- Job: takes the drive from a motor's pinion and passes it to the wheel of a small robot.
- Pinion: module 0.7, 22 teeth, 20° pressure angle, 30.8 mm from the wheel's axis. The reduction is 3:1.
- Datum: the flat inner face of the wheel hub. A fixed plate stands 6 mm from it. A fixed flange round the axle, 10 mm across, takes the last 1 mm before that plate. The edge of the robot's base stands 4.9 mm from the datum, from 20 mm below the axis downward.
- A bearing, 11 mm across, stands 2.5 mm out of the hub's face. This part centres on it and keeps it from moving toward the plate. A fixed collar, 6.8 mm across, passes through the middle.
- Three M2.5 screws come through the hub on a 10.8 mm radius.
- Peak torque 0.44 N m, about 1,600 rpm, no lubrication beyond a trace of grease.
- The axis is 27 mm above carpet. Low weight counts.
- 64 needed a year.

Three times 22 gives 66 teeth, 47.6 mm over the tips, which leaves 3.2 mm to the carpet. The tooth force is 0.44 / 0.0231 = 19 N. That is small for a 4.5 mm face, so free-cutting brass will do; it hobs cleanly and runs with little grease. The teeth are thinned by 0.05 mm for backlash.

At 4.5 mm thick the gear stays 1.5 mm off the plate, 0.5 mm off the flange and 0.4 mm off the base's edge, which its lowest teeth run past. An 11 mm counterbore, 2.5 mm deep, centres it on the bearing. The 2 mm lip left behind it has a 9 mm bore, which holds the outer ring and clears the collar. The three screw holes are tapped in the gear itself, so no nuts are needed.

Six 10 mm holes on a 15 mm radius take out 6 x 78.5 x 4.5 mm³, about 18 g. They leave 2.2 mm under the tooth roots and 1.6 mm beside the threads.

The part in FreeCAD (millimetres):

```python
"""Wheel gear. The face toward the fixed plate is z = 0; the face on the hub, the brief's datum, is z = 4.5."""

import math
import FreeCAD as App
import Part
from FreeCAD import Vector


def sin(degrees):
    return math.sin(math.radians(degrees))


def cos(degrees):
    return math.cos(math.radians(degrees))


def polar(radius, degrees):
    return Vector(radius * cos(degrees), radius * sin(degrees), 0)


LEAD_IN = 0.3
DRIVE_MODULE = 0.7
GEAR_TEETH = 66
BACKLASH = 0.05
GEAR_R, GEAR_W = 70, 4.5
GEAR_HOLE_D, GEAR_HOLE_CIRCLE = 10, 15  # six holes lighten the gear
HUB_R = GEAR_R + GEAR_W
HUB_W = 7.5
COVER_R = HUB_R + HUB_W
BOLT_CIRCLE = 10.8
WHEEL_BEARING = (5, 11, 5)  # 685: bore, outside, width
BEARING_R = COVER_R - 2 * WHEEL_BEARING[2]
LIP_BORE = 9

WHEEL_BOLTS = [polar(BOLT_CIRCLE, 180 + 120 * k) for k in range(3)]
GEAR_HOLES = [polar(GEAR_HOLE_CIRCLE, 30 + 60 * k) for k in range(6)]


def gear_teeth(module, teeth):
    """Involute spur teeth, 20 degrees, one tooth on +x."""
    pitch = module * teeth / 2
    base, tip, root = pitch * cos(20), pitch + module, pitch - 1.25 * module
    step = 360 / teeth

    def involute(radius):
        angle = math.acos(base / radius)
        return math.tan(angle) - angle

    def half(radius):
        return math.degrees((math.pi * module / 2 - BACKLASH) / (2 * pitch) + involute(pitch) - involute(radius))

    edges = []
    for k in range(teeth):
        a = k * step
        rising = [polar(r, a - half(r)) for r in (root, pitch, tip)]
        falling = [polar(r, a + half(r)) for r in (tip, pitch, root)]
        gap = [falling[-1], polar(root, a + step / 2), polar(root, a + step - half(root))]
        edges += [
            Part.Arc(*rising).toShape(),
            Part.LineSegment(rising[-1], falling[0]).toShape(),
            Part.Arc(*falling).toShape(),
            Part.Arc(*gap).toShape(),
        ]
    return Part.Face(Part.Wire(edges))


def hole(d, point):
    return Part.makeCylinder(d / 2, GEAR_W + 2, point + Vector(0, 0, -1))


def countersink(z, d, top):
    """A 90 degree cone from the diameter `top` at z down to d."""
    depth = (top - d) / 2
    return Part.makeCone(d / 2, top / 2, depth, Vector(0, 0, z - depth))


def round_step(d, z0, z1):
    return Part.makeCylinder(d / 2, z1 - z0, Vector(0, 0, z0))


gear = gear_teeth(DRIVE_MODULE, GEAR_TEETH).extrude(Vector(0, 0, GEAR_W))
gear = gear.cut(hole(LIP_BORE, Vector(0, 0, 0)))
gear = gear.cut(round_step(WHEEL_BEARING[1], BEARING_R - GEAR_R, GEAR_W))  # centres on the inner bearing
gear = gear.cut(countersink(GEAR_W, WHEEL_BEARING[1], WHEEL_BEARING[1] + 2 * LEAD_IN))
for point in WHEEL_BOLTS:
    gear = gear.cut(hole(2.5, point))
for point in GEAR_HOLES:
    gear = gear.cut(hole(GEAR_HOLE_D, point))

result = gear
Part.show(result)
```
